- Closes the power cable entry in the floor of a pump control cabinet and carries its glands.
- Datum: middle of the floor opening, 240 (x) by 110 (y).
- Floor: six pilot holes for 5.5 tapping screws, heads 10.4 across, at x 0 and ±131, y ±66.
- Gasket: foam 2.4 thick, a rim 22 wide round the opening. Washers under the plate at each screw hold it to 1.6.
- Glands: one M40 for the supply, two M32 of metal that earth the motor cables' screens. Their lock nuts, 50 and 41 across flats, hang inside the opening.
- An M6 earth stud with a 14 flange is welded on top later and needs a free place.
- Indoor plant room, 40 °C, dust and splashing water, IP54.
- 300 a year.

The plate has to seal the opening and join the motor cables' screens to earth. It is a flat blank, laser cut from 1.52 galvanised sheet. Left unpainted, the zinc conducts from the metal glands to the earth stud.

- **Outline:** 284 × 154 covers the gasket's 22 rim on all sides. The washers stop the plate at 1.6, so the foam is squeezed by a third however hard the screws are turned.
- **Gland holes:** 40.4 and 32.4, which is 0.4 over the threads. They stand in one row at x −85, −15 and 50. The nuts measure 57.7 and 47.3 over their corners, so they stay 17 apart, and the largest clears the opening's end by 6.
- **Earth stud:** the row is pushed to one side, which leaves x 74 to 120 free for it.
- **Screw holes:** 6.6, so six screws find their pilots, and the 10.4 heads still cover them.

The model, in build123d:

```python
"""Power gland plate."""

import math
from build123d import *

SKIN_T = 1.52
TAPPING_CLEAR = 6.6


def row(count, pitch, middle=0):
    return [middle + (k - (count - 1) / 2) * pitch for k in range(count)]


ENTRY_L = 240
ENTRY_W = 110
ENTRY_RIM = 22
ENTRY_SCREWS = [(x, y) for x in row(3, (ENTRY_L + ENTRY_RIM) / 2) for y in row(2, ENTRY_W + ENTRY_RIM)]
ENTRY_RIM_R = 5
POWER_GLANDS = ((-85, 40), (-15, 32), (50, 32))  # place on the plate and thread, EN 62444


def prism(sketch, start, end, plane=Plane.XY, mode=Mode.ADD, taper=0):
    """Extrudes a sketch along the plane's normal, from start to end."""
    extrude(plane.offset(start) * sketch, abs(end - start), dir=plane.z_dir * math.copysign(1, end - start), taper=taper, mode=mode)


def pads(width, height, start, end, at=((0, 0),), radius=0, plane=Plane.XY, mode=Mode.ADD):
    with BuildSketch() as s:
        with Locations(*at):
            if radius:
                RectangleRounded(width, height, radius)
            else:
                Rectangle(width, height)
    prism(s.sketch, start, end, plane, mode)


def bosses(d, start, end, at=((0, 0),), plane=Plane.XY, mode=Mode.ADD):
    with BuildSketch() as s:
        with Locations(*at):
            Circle(d / 2)
    prism(s.sketch, start, end, plane, mode)


def holes(*sizes, **words):
    bosses(*sizes, **words, mode=Mode.SUBTRACT)


def entry_cover(t, hole):
    pads(ENTRY_L + 2 * ENTRY_RIM, ENTRY_W + 2 * ENTRY_RIM, 0, t, radius=ENTRY_RIM_R)
    holes(hole, 0, t, ENTRY_SCREWS)


glands = POWER_GLANDS

with BuildPart() as p:
    entry_cover(SKIN_T, TAPPING_CLEAR)
    for x, thread in glands:
        holes(thread + 0.4, 0, SKIN_T, [(x, 0)])

result = p.part
```
